Background: a flat spiral spring rewinds a starter's rope. Its inner end hooks on this fixed part, and its turns wind down on it. Heights are from the steel anchor disc on which the part stands.

- Anchor: three 4 mm holes, equally spaced at 16 mm radius, 2.28 mm deep.
- Post: a 24 mm collar on the axis, up to 2.1 mm.
- Reel: a turning boss above the collar, 18.8 mm wide at 2.1 mm and 19.2 mm at 13.6 mm. Its web is at 14.1 mm.
- Spring: strip from 2.7 to 13.8 mm, first turn at 15.5 mm radius. The hook curls inwards to 10.1 mm radius, with 2.4 mm inside radius. It pulls with 0.9 Nm.
- Spring cover: turns at 1.8 mm, with a 41 mm hole.
- The reel is lowered on blind, so the spring must find its place.
- When the reel runs backwards, the hook must slip without jamming and catch again afterwards.
- Greased; -20 to 80 °C; 200,000 a year.

The hook has to catch one way and slip the other, so the arbor is an open ring. One end of its 3 mm wall is a rounded nose that the hook grips. The other end curls inwards through 90° as a ramp, to 0.7 mm from the reel's boss. When the reel runs backwards, the hook rides up this ramp and round the outside, and drops into the gap again later. A blunt end could trap it against the boss.

Acetal slides well on greased steel and moulds to this shape without slides. The tail's underside is a cone, formed by the plug that forms the foot's bore, and it clears the post's collar.

A 30° cone at the top centres the spring's first turn as the reel comes down. The 38 mm foot stays inside the cover's hole. Its three pegs are 4.1 mm, pressed into 4.0 mm holes; the spring's torque puts 900/(3 × 16) = 19 N on each. The hook also pulls the ring sideways, at 14 mm radius with up to 900/14 = 64 N, or 21 N a peg. So no peg carries more than 40 N, only 3 N/mm² over its 13 mm² section.

The part in CadQuery (millimetres):

```python
"""Spring arbor. The spring winds down on this open ring. Its cone centres the first turn; the hook drops into the gap and catches the wall's nose.

The wall's tail curls in as a ramp, which lifts the hook out when the reel runs on backward, as it does when the rope breaks.

z = 0 lies 4.39 mm below the top of the anchor disc, from which the brief's heights are taken."""

from math import cos, radians, sin, tan
import cadquery as cq

SHEET = 0.91
DISH_H = 1.2
ANCHOR_SHEET = 2.28
ANCHOR_Z = SHEET + DISH_H
KEY_R, KEY_D, KEY_COUNT = 16, 4, 3
ANCHOR_TOP = ANCHOR_Z + ANCHOR_SHEET
COLLAR_TOP = 6.5
CHAMFER = 0.4
ARBOR_R, ARBOR_WALL, ARBOR_WRAP, ARBOR_NOSE, ARBOR_TOP = 15.5, 3, 210, 182, 18
TAIL_R, TAIL_BEND, TAIL_BORE, TAIL_RISE = 7.5, 90, 20.4, 3
ARBOR_FOOT_R, ARBOR_BORE, ARBOR_LEAD, ARBOR_LEAD_ANGLE, KEY_TIGHT, KEY_H = 19, 24.4, 2, 30, 0.1, 2
LEAST_DRAFT = 0.6


def polar(radius, angle, centre=(0, 0)):
    a = radians(angle)
    return (centre[0] + radius * cos(a), centre[1] + radius * sin(a))


lead = ARBOR_LEAD / tan(radians(ARBOR_LEAD_ANGLE))
wall_h = ARBOR_TOP - COLLAR_TOP
half = ARBOR_WALL / 2
ring_r = ARBOR_R - half
bend = ARBOR_NOSE - ARBOR_WRAP  # angle at which the ring runs into the tail
tip = bend - TAIL_BEND
ring_mid, tail_mid = (ARBOR_NOSE + bend) / 2, (bend + tip) / 2
tail_centre = polar(ring_r - TAIL_R, bend)

wall = (
    cq.Workplane("XY", origin=(0, 0, COLLAR_TOP))
    .moveTo(*polar(ARBOR_R, bend))
    .threePointArc(polar(ARBOR_R, ring_mid), polar(ARBOR_R, ARBOR_NOSE))
    .threePointArc(
        polar(half, ARBOR_NOSE + 90, polar(ring_r, ARBOR_NOSE)),
        polar(ring_r - half, ARBOR_NOSE),
    )
    .threePointArc(polar(ring_r - half, ring_mid), polar(ring_r - half, bend))
    .threePointArc(
        polar(TAIL_R - half, tail_mid, tail_centre),
        polar(TAIL_R - half, tip, tail_centre),
    )
    .threePointArc(
        polar(half, tip - 90, polar(TAIL_R, tip, tail_centre)),
        polar(TAIL_R + half, tip, tail_centre),
    )
    .threePointArc(
        polar(TAIL_R + half, tail_mid, tail_centre),
        polar(ARBOR_R, bend),
    )
    .close()
    .extrude(wall_h, taper=LEAST_DRAFT)
)
bore = cq.Solid.makeCone(
    TAIL_BORE / 2,
    TAIL_BORE / 2 + wall_h * tan(radians(LEAST_DRAFT)),
    wall_h,
    pnt=cq.Vector(0, 0, COLLAR_TOP),
)
lead_in = (
    cq.Workplane("XZ")
    .polyline([
        (ARBOR_R, ARBOR_TOP),
        (ARBOR_R - ARBOR_LEAD, ARBOR_TOP),
        (ARBOR_R, ARBOR_TOP - lead),
    ])
    .close()
    .revolve(360, (0, 0, 0), (0, 1, 0))
)
# the tail rises clear of the post's collar
rise = cq.Solid.makeCone(
    ARBOR_BORE / 2, TAIL_BORE / 2, TAIL_RISE, pnt=cq.Vector(0, 0, COLLAR_TOP)
)
wall = wall.cut(cq.Workplane(obj=bore)).cut(lead_in).cut(cq.Workplane(obj=rise))

# Foot, with pegs that are pressed into the anchor
foot = (
    cq.Workplane("XY", origin=(0, 0, ANCHOR_TOP))
    .circle(ARBOR_FOOT_R)
    .circle(ARBOR_BORE / 2)
    .extrude(COLLAR_TOP - ANCHOR_TOP)
)
pegs = (
    cq.Workplane("XY", origin=(0, 0, ANCHOR_TOP))
    .polarArray(KEY_R, 0, 360, KEY_COUNT)
    .circle((KEY_D + KEY_TIGHT) / 2)
    .extrude(-KEY_H)
)
result = foot.union(pegs).faces("<Z").edges().chamfer(CHAMFER).union(wall)
```
